Behind a servo motor's rear plate sit an encoder and looped leads. This part encloses them and carries the cable connector. Datum: mouth face and shaft axis, seen from the front, y up.

- Plate: 89.4 mm square with notched corners, gasket inside its rim. M4 × 16 cap screws from behind at (±40, 24), (±24, −40), with 8.5 mm left for the housing beyond the 4.2 mm plate. 3 mm dowels stand out 2.8 mm at (±14, 41.5).
- Contents: encoder 36 mm across, its sockets reaching 29.5 behind the datum; lead loops out to 29 mm beside the axis and 32 mm above it.
- Connector: base 28 mm square on top, seat 45.3 above the axis, centred 19.3 behind. M2.5 × 8 screws on a 22.6 mm square, 4 mm of each in its base, outside its O-ring. A 19.2 mm tail and the wired plugs pass through the middle.
- M6 screws with 10 mm heads are fitted past the corners at (±35.4, ±35.4).
- At most 41 mm deep; IP66; 105 °C.
- 12,000 a year.

A closed box with a raised seat is a natural die casting in A380. The mouth opens with the die, and one slide forms the connector's seat and its 20 mm wire hole. Only mouth and seat are milled, because both carry seals.

The cover is 36.7 mm deep with a 2.7 mm back, so 34 mm is left inside for sockets that reach 29.5. Side walls start at 3.3 mm. The core drafts at 1.8° and the outside at 1.1°, so the left and right walls thicken toward the back. The underside slopes more steeply outside than inside, and thins from about 4 mm behind the ears to 2.9 mm at the back.

The screws outside the connector's O-ring must not open into the cover. The ceiling therefore lies no higher than 37.8 mm, giving a roof of at least 7.5 mm. Holes drilled 5.5 mm deep still leave more than 1 mm under their points.

The M4 screws clamp 3.3 mm ears, with a scallop in the wall above each for its head. The corners stay notched so that the M6 screws pass. Toward the back the underside rises by about 11 mm.

The model, in CadQuery:

```python
"""Rear cover."""

import math
import cadquery as cq

HALF = 44.7
ROUND_EDGE, ROUND_EDGE_R, SHARP_EDGE, SHARP_EDGE_R, NOTCH_R = 29.5, 4, 28.3, 1, 7.5
FLANGE_T, HOUSING_L, PLATE_T, BODY_L = 10, 129.5, 4.2, 180.4
HOUSING_END = -FLANGE_T - HOUSING_L
COVER_MOUTH = HOUSING_END - PLATE_T
COVER_L = BODY_L + COVER_MOUTH
STOCK, OUTER_DRAFT, INNER_DRAFT, CAST_R = 0.5, 1.6, 3.2, 1
NOSE_R = 0.4
DRILL_POINT = 0.3
PITCH = {2.5: 0.45, 3: 0.5, 4: 0.7, 5: 0.8}
CLEARANCE = {2.5: 2.9, 3: 3.4, 4: 4.5, 5: 5.5}
DOWEL_L = 12
DOWEL_LOOSE = 3.2
REAR_DOWEL = (14, 41.5)
REAR_DOWEL_IN = 5
EAR_T, COVER_RISE, COVER_DRAFT, COVER_CORE_DRAFT = 3.3, 10.5, 1.1, 1.8
SHOULDER_Y, RIDGE_Y, SCALLOP_X, SCALLOP_Y, SCALLOP_LIP = 30.7, 27.7, 35.2, 19.4, 18.6
COVER_NOTCH_R, RIDGE_R, SCALLOP_R, COVER_SCREW = 6, 1.8, 4.4, (40, 24)
COVER_WALL, COVER_BACK, CEILING, ROOM_R = 3.3, 2.7, 37.8, 2.5
SEAT_Y, SEAT_W = 45.3, 29
WIRE_HOLE, SEAT_TAP = 20, (4.8, 5.5)  # thread and drill depth: blind, because they lie outside the connector's O-ring
SWIVEL_X = -163
BASE_PITCH = 22.6


def turned(point, degrees):
    """A point, or a corner with its radius, turned about the axis."""
    c, s = math.cos(math.radians(degrees)), math.sin(math.radians(degrees))
    return (point[0] * c - point[1] * s, point[0] * s + point[1] * c, *point[2:])


def pinwheel(points):
    return [turned(p, a) for a in (0, 90, 180, 270) for p in points]


def mirrored(points):
    return [(-x, *rest) for x, *rest in points[::-1]]


def lean(depth, degrees):
    return abs(depth) * math.tan(math.radians(degrees))


def inset(corners, by):
    """An anticlockwise list of corners (x, y, radius) with every side moved inward."""
    moved = []
    for before, (x, y, r), after in zip(corners[-1:] + corners, corners, corners[1:] + corners[:1]):
        a = cq.Vector(x - before[0], y - before[1]).normalized()
        b = cq.Vector(after[0] - x, after[1] - y).normalized()
        shift = cq.Vector(-a.y - b.y, a.x + b.x) * (by / (1 + a.dot(b)))
        moved.append((x + shift.x, y + shift.y, max(r - math.copysign(1, a.cross(b).z) * by, NOSE_R)))
    return moved


def bends(corners):
    """For each corner (x, y, radius): the start, middle and end of its arc."""
    found = []
    for before, (x, y, r), after in zip(corners[-1:] + corners, corners, corners[1:] + corners[:1]):
        tip = cq.Vector(x, y)
        a, b = (cq.Vector(*before[:2]) - tip).normalized(), (cq.Vector(*after[:2]) - tip).normalized()
        half = a.getAngle(b) / 2
        found.append((
            tip + a * (r / math.tan(half)),
            tip + (a + b).normalized() * (r / math.sin(half) - r),
            tip + b * (r / math.tan(half)),
        ))
    return found


def outline(corners, z=0, plane="XY"):
    """The wire through a list of corners, at height z above the plane."""
    found = bends(corners)
    path = cq.Workplane(plane).workplane(offset=z).moveTo(found[0][0].x, found[0][0].y)
    for (_, middle, end), following in zip(found, found[1:] + found[:1]):
        path = path.threePointArc((middle.x, middle.y), (end.x, end.y)).lineTo(following[0].x, following[0].y)
    return path.close().val()


def loft(*ends):
    return cq.Workplane(obj=cq.Solid.makeLoft(list(ends), True))


def drafted(corners, z0, z1, degrees, plane="XY"):
    """A loft that narrows from z0 to z1."""
    return loft(outline(corners, z0, plane), outline(inset(corners, lean(z1 - z0, degrees)), z1, plane))


def oblong(x0, x1, y0, y1, r):
    return [(x0, y0, r), (x1, y0, r), (x1, y1, r), (x0, y1, r)]


def drilled(steps):
    """Corners (radius, z), revolved about Z."""
    return cq.Workplane("XZ").polyline(steps).close().revolve(360, (0, 0, 0), (0, 1, 0)).val()


def tapped(d, depth, drill_depth):
    """A tapped hole from z = 0 down, with the drill's run-on and point."""
    drill = d - PITCH[d]
    return drilled([(0, 0), (d / 2, 0), (d / 2, -depth), (drill / 2, -depth), (drill / 2, -drill_depth), (0, -drill_depth - DRILL_POINT * drill)])


def clocking_hole(depth):
    """Drilled to slip over a dowel."""
    return drilled([(0, 0), (DOWEL_LOOSE / 2, 0), (DOWEL_LOOSE / 2, -depth - 0.5), (0, -depth - 0.5 - DRILL_POINT * DOWEL_LOOSE)])


NOTCH = [(-ROUND_EDGE, HALF, ROUND_EDGE_R), (-ROUND_EDGE, SHARP_EDGE, NOTCH_R), (-HALF, SHARP_EDGE, SHARP_EDGE_R)]
FRAME = pinwheel(NOTCH)
COVER_SCREWS = [COVER_SCREW, *mirrored([COVER_SCREW]), turned(COVER_SCREW, -90), *mirrored([turned(COVER_SCREW, -90)])]
REAR_DOWELS = [REAR_DOWEL, *mirrored([REAR_DOWEL])]
BASE_SCREWS = pinwheel([(BASE_PITCH / 2, BASE_PITCH / 2)])


def cover_section(rise=0):
    """The cover across the axis: the frame's notches, a scallop for each screw, and the lower half lifted by rise."""
    def side(edge, edge_r):
        corner = [(-edge, HALF, edge_r), (-edge, SHOULDER_Y, COVER_NOTCH_R), (-SCALLOP_X, RIDGE_Y, RIDGE_R), (-SCALLOP_X, SCALLOP_Y, SCALLOP_R), (-HALF, SCALLOP_LIP, RIDGE_R)]
        return corner + [(-y, x + rise, r) for x, y, r in corner]
    return side(ROUND_EDGE, ROUND_EDGE_R) + mirrored(side(SHARP_EDGE, SHARP_EDGE_R + 1))


def cover_room(z):
    """The outline of the room inside the cover, at height z from its mouth, negative toward the back."""
    rise = COVER_RISE * (STOCK - z) / (COVER_L + STOCK) * 0.93
    return inset([(x, min(y, CEILING), ROOM_R) for x, y, _ in inset(cover_section(rise), COVER_WALL)], lean(STOCK - z, COVER_CORE_DRAFT))


SEAT_Z = SWIVEL_X - COVER_MOUTH
SEAT_PLANE = cq.Plane(origin=(0, SEAT_Y, SEAT_Z), xDir=(0, 0, 1), normal=(0, 1, 0))


def cover_core():
    core = loft(*[outline(cover_room(z), z) for z in (STOCK, COVER_BACK - COVER_L)])
    return core.faces("<Z").edges().fillet(CAST_R)


def cover_casting():
    ear_draft = lean(EAR_T + STOCK, OUTER_DRAFT + 1)
    body = loft(
        outline(inset(cover_section(), ear_draft + 0.05), -EAR_T),
        outline(inset(cover_section(COVER_RISE), ear_draft + lean(COVER_L - EAR_T, COVER_DRAFT)), -COVER_L),
    )
    seat = oblong(-SEAT_W / 2, SEAT_W / 2, -SEAT_W / 2, SEAT_W / 2, 3)
    wire_hole = cq.Solid.makeCone(
        WIRE_HOLE / 2, WIRE_HOLE / 2 - lean(12, INNER_DRAFT + 0.5), 12,
        pnt=cq.Vector(0, SEAT_Y + STOCK, SEAT_Z), dir=cq.Vector(0, -1, 0),
    )
    return (
        body.faces("<Z").edges().fillet(CAST_R)
        .union(drafted(FRAME, STOCK, -EAR_T, OUTER_DRAFT + 1))
        .union(drafted(seat, -2, STOCK, INNER_DRAFT + 2, SEAT_PLANE))
        .cut(cover_core())
        .cut(cq.Workplane(obj=wire_hole))
    )


def holes(plane, points, hole):
    """The same hole at each point of a plane."""
    return cq.Workplane(plane).pushPoints(points).eachpoint(lambda loc: hole.moved(loc), True)


# the mouth and the seat are machined flat
machined = cq.Workplane("XY", origin=(0, SEAT_Y - 1.5 * HALF, -COVER_L)).box(3 * HALF, 3 * HALF, 2 * COVER_L)

cover = (
    cover_casting()
    .intersect(machined)
    .pushPoints(COVER_SCREWS)
    .hole(CLEARANCE[4], EAR_T + 1)
    .cut(holes("XY", REAR_DOWELS, clocking_hole(DOWEL_L - REAR_DOWEL_IN - PLATE_T)))
    .cut(holes(SEAT_PLANE, BASE_SCREWS, tapped(2.5, *SEAT_TAP)))
)

result = cover
```
